One wheel design serves as road wheel and as idler on a small tracked model: ten per model, 200 a year. It turns freely and is seen from the side, so it should look like a machine's wheel.

Measure along the axis from the track frame's face. The journal is a 4 mm sleeve. A 6.5 mm flange on it, from 13.5 to 14.5, keeps the wheel on, and a screw head 4 mm across reaches to 16.1.

The axis is 15.9 above the table. The belt under it is 3.5 thick with its lugs and gives 0.1. It is 32 wide, centred at 8, with guide teeth 7 wide and 3 high on the inside. The next axle is 33.5 away, and a cover stays at least 13 from the axis. Only beyond 17.9 from the frame's face does it come closer, to 11, when the idler is set slack.

Design load: 28 N upward when someone leans on the model. Indoor use, greased.

The axle height and the belt fix the diameter: 2 × (15.9 − 3.5 + 0.1) = 25 mm. The guide teeth ask for a groove, so the wheel is two discs on a 9 mm hub with an 8 mm gap, which leaves 0.5 mm each side of a tooth.

The bore is 4.3 on the 4 mm sleeve and 13.1 long. Pressure is 28 / (4 × 13.1) = 0.5 MPa, so resin can run on the sleeve without a bush. The hub stands 0.3 proud toward the frame, so only this small ring rubs there. A 7 mm well on the outside hides the flange and leaves 0.4 mm of end play in all.

Resin printing gives a round bore and crisp edges with no tool. The axis stands upright, outer face up. Each disc hangs 8 mm out from the hub, so it needs supports under it; they are cut off and their stubs sanded flush, on faces turned away from the viewer. The dished face and six 3.2 mm holes are for looks.

The model, in build123d:

```python
"""Road wheel. z = 0 is the inner disc's face, 0.5 out from the track frame's face, and +z points outward. The _Y values count from the model's middle."""

from build123d import *

RIGHT, LEFT = SIDES = (-1, 1)
UP = (Align.CENTER, Align.CENTER, Align.MIN)
DOWN = (Align.CENTER, Align.CENTER, Align.MAX)
LEAD = 0.4  # lead-in chamfer
TRACK_Y = 69
WHEEL_D, WHEEL_W, WHEEL_GAP, WHEEL_HUB_D = 25, 17, 8, 9
WHEEL_HOLES, WHEEL_HOLE_D, WHEEL_HOLE_R = 6, 3.2, 7
WHEEL_RIM, WHEEL_DISH = 1.8, 1
WHEEL_Y = 61.5  # inner faces of the wheels
SLEEVE_L = 17
SLEEVE_FLANGE = (6.5, 1)
SLEEVE_PILOT = 2.5
WHEEL_BORE, END_PLAY, HEAD_ROOM_D = 4.3, 0.2, 7
FRAME_Y = 61
SOCKET_Y = FRAME_Y - SLEEVE_PILOT
SLEEVE_Y = SOCKET_Y + SLEEVE_L


def pocket(places, d, depth):
    """Holes with a lead-in, sunk along -z of each place."""
    with Locations(*places):
        Cylinder(d / 2, depth, align=DOWN, mode=Mode.SUBTRACT)
        Cone(d / 2, d / 2 + LEAD, LEAD, align=DOWN, mode=Mode.SUBTRACT)


def twin_wheel(d, width):
    """Two discs on a hub; the belt's teeth run between them."""
    gap = [TRACK_Y - WHEEL_Y + side * WHEEL_GAP / 2 for side in SIDES]
    land = FRAME_Y + END_PLAY - WHEEL_Y
    well = SLEEVE_Y - SLEEVE_FLANGE[1] - END_PLAY - WHEEL_Y
    with BuildPart() as wheel:
        Cylinder(d / 2, gap[0], align=UP)
        with Locations((0, 0, gap[1])):
            Cylinder(d / 2, width - gap[1], align=UP)
        chamfer(wheel.edges().filter_by(GeomType.CIRCLE), LEAD)
        with BuildSketch(Plane.XY.offset(width)):
            Circle(d / 2 - WHEEL_RIM)
        extrude(amount=-WHEEL_DISH, mode=Mode.SUBTRACT)
        with Locations((0, 0, land)):
            Cylinder(WHEEL_HUB_D / 2, width - WHEEL_DISH / 2 - land, align=UP)
        with Locations((0, 0, well)):
            Cylinder(HEAD_ROOM_D / 2, width, align=UP, mode=Mode.SUBTRACT)
        pocket([Pos(0, 0, well)], WHEEL_BORE, width)
    return wheel.part


with BuildPart() as wheel:
    add(twin_wheel(WHEEL_D, WHEEL_W))
    with PolarLocations(WHEEL_HOLE_R, WHEEL_HOLES):
        Hole(WHEEL_HOLE_D / 2)

result = wheel.part
```
